- Drives the rotor wheel of a toy quadcopter from a small motor; 400,000 a year.
- Datum: motor axis, z up from the frame's seam, mm.
- Motor shaft: 1.00 mm, plain steel, ends at z = 4.3. The sleeve round the motor ends at z = 0.2.
- Wheel: 63 teeth, module 0.3, 20 degrees, profile shift -0.3, in acetal. Its axis is 11.1 mm away and its teeth lie between z = 0.7 and 2.5. Backlash of the pair is 0.08 mm, half from each gear.
- Up to 52,000 rpm unloaded. Torque is 1.05 mN m at full throttle and 1.36 mN m when the rotor is blocked.
- Runs dry, in household dust.
- Must not slip on the shaft, and is fitted by a simple hand press.

A centre distance of 11.1 mm in module 0.3 makes 74 teeth in all, so this gear has 11. That few would be undercut at the root. A profile shift of +0.3 takes most of that away and matches the wheel's -0.3.

Moulded nylon runs dry against acetal and costs little. The load is small: 1.36 mN m at a pitch radius of 1.65 mm is 0.82 N. Over the wheel's 1.8 mm face, with a form factor of 0.3, that is about 5 MPa at the tooth root.

The grip on the shaft needs more thought than the teeth. The bore is 0.95 mm, for a press fit on the 1 mm shaft, with 0.88 mm of nylon between it and the tooth roots. I make the pinion 3.9 mm long, more than twice the wheel's face, to give the fit length. It ends flush with the shaft and stays 0.2 mm above the sleeve. A small funnel at the mouth starts it straight in the press.

The part in CadQuery (millimetres):

```python
"""Pinion. Its lower end lies on z = 0 here, which is 0.4 mm above the frame's seam."""

import math
import cadquery as cq

LEAD_IN = 0.3  # chamfer at the mouth of the bore
MODULE = 0.3
PINION_TEETH = 11
SHIFT = 0.3
BACKLASH = 0.08
MOTOR_SHAFT_D = 1
PINION_L = 3.9


def toothed(teeth, shift):
    """Outline of a 20 degree involute spur gear with a tooth on +x; each gear of the pair gives half of the backlash."""
    pitch, pressure = MODULE * teeth / 2, math.radians(20)
    base, tip, root = pitch * math.cos(pressure), pitch + MODULE * (0.95 + shift), pitch - MODULE * (1.3 - shift)
    involute = lambda a: math.tan(a) - a
    half = (math.pi * MODULE / 2 + 2 * shift * MODULE * math.tan(pressure) - BACKLASH / 2) / (2 * pitch) + involute(pressure)
    flank = [(r, half - involute(math.acos(base / r))) for r in (base, (2 * base + tip) / 3, tip)]
    foot = flank[0][1]
    outline = cq.Workplane("XY").moveTo(root * math.cos(foot), -root * math.sin(foot))
    for k in range(teeth):
        turn = 2 * math.pi * k / teeth
        at = lambda r, a: (r * math.cos(a + turn), r * math.sin(a + turn))
        rising = [at(r, -a) for r, a in flank]
        falling = [at(r, a) for r, a in reversed(flank)]
        outline = (
            outline.lineTo(*rising[0])
            .threePointArc(rising[1], rising[2])
            .lineTo(*falling[0])
            .threePointArc(falling[1], falling[2])
            .lineTo(*at(root, foot))
            .lineTo(*at(root, 2 * math.pi / teeth - foot))
        )
    return outline.close()


pinion = (
    toothed(PINION_TEETH, SHIFT)
    .extrude(PINION_L)
    .faces(">Z")
    .workplane(origin=(0, 0, PINION_L))
    .hole(MOTOR_SHAFT_D - 0.05)  # press fit on a 1 mm motor shaft, flush with its end
    .faces("<Z")
    .edges(cq.selectors.NearestToPointSelector((0, 0, 0)))
    .chamfer(LEAD_IN)
)

result = pinion
```
